Four of these hold a robot's upper deck 288 mm above the plate of its base, leaving an open bay between them for a scanner; the yearly need is 800. Both plates are 4 mm aluminium with 9 mm holes for M8 × 20 screws at x = ±232, y = ±312 from the robot's middle; the upper screws also pass a 2 mm beam that lies on the deck. Between the plates each part passes 27 mm holes in two plastic covers, and stands in a plastic fairing, 35 mm wide at the scanner's height. Together they carry up to 500 N of weight, and a side push of 100 N that acts 713 mm above the deck.

The deck must not sway, and a slim column hides little of the scanner's view. A solid round bar of 25 mm does both: it fits inside its fairing, which hides about 6° of the view at each post, and passes the covers' holes with 1 mm all round.

The side push gives each post 25 N. Held at both ends, it bends with 25 × 144 = 3,600 N mm, or 2.4 MPa over 1,530 mm³. Stiffness decides, not strength: the posts themselves give about 0.04 mm, where 12 mm bars would give 0.7 mm. The overturning moment adds only 100 × (713 + 144) / 464 / 2 = 92 N along each post.

Bright aluminium bar is faced to 288 mm and chamfered 0.5 mm. Each end has a blind M8 thread 18 mm deep. The screws enter it by 16 mm below and 14 mm above, at least 1.75 times their diameter, since aluminium threads are weaker than the screws. Both ends are alike, so it cannot be fitted the wrong way up.

CAD program (build123d, mm):

```python
"""Bay post, about its own axis, with its lower end on z = 0. The plates' heights below count from the floor."""

import functools
import math
from build123d import *

TAN = lambda a: math.tan(math.radians(a))
ON_BASE = (Align.CENTER, Align.CENTER, Align.MIN)
PITCH = {3: 0.5, 4: 0.7, 5: 0.8, 6: 1, 8: 1.25}  # coarse threads
PLATE_T = 4  # each plate of the base
CASTOR_H = 125
CHASSIS_TOP = CASTOR_H + PLATE_T
POST_D = 25
CHASSIS_POST_L = 200
TOP_PLATE_Z = CHASSIS_TOP + CHASSIS_POST_L
TOP_PLATE_TOP = TOP_PLATE_Z + PLATE_T  # the post stands here
DECK_PLATE_Z = 621


def half_section(points):
    """Radius and height, for a turned piece."""
    with BuildSketch(Plane.XZ) as section:
        Polygon(*points, align=None)
    return section.sketch


def upside_down(z, y=0):
    return Pos(0, y, z) * Rot(0, 180, 0)


def tap_depths(thread, depth=None):
    """Length of a blind thread, and of its drilled hole."""
    depth = depth or 2 * thread + 2
    return depth, depth + 2 * PITCH[thread]


@functools.cache
def tap_hole(thread, depth=None):
    """A blind thread from z = 0 upward, with the drill's point."""
    full, drill = tap_depths(thread, depth)
    core = (thread - PITCH[thread]) / 2
    with BuildPart() as hole:
        revolve(half_section([(0, 0), (thread / 2, 0), (thread / 2, full), (core, full), (core, drill), (0, drill + core / TAN(70))]), Axis.Z)
    return hole.part


d = POST_D
length = DECK_PLATE_Z - TOP_PLATE_TOP
thread = 8

with BuildPart() as post:
    Cylinder(d / 2, length, align=ON_BASE)
    chamfer(post.edges().filter_by(GeomType.CIRCLE), 0.5)
    add(tap_hole(thread), mode=Mode.SUBTRACT)
    add(upside_down(length) * tap_hole(thread), mode=Mode.SUBTRACT)

result = post.part
```
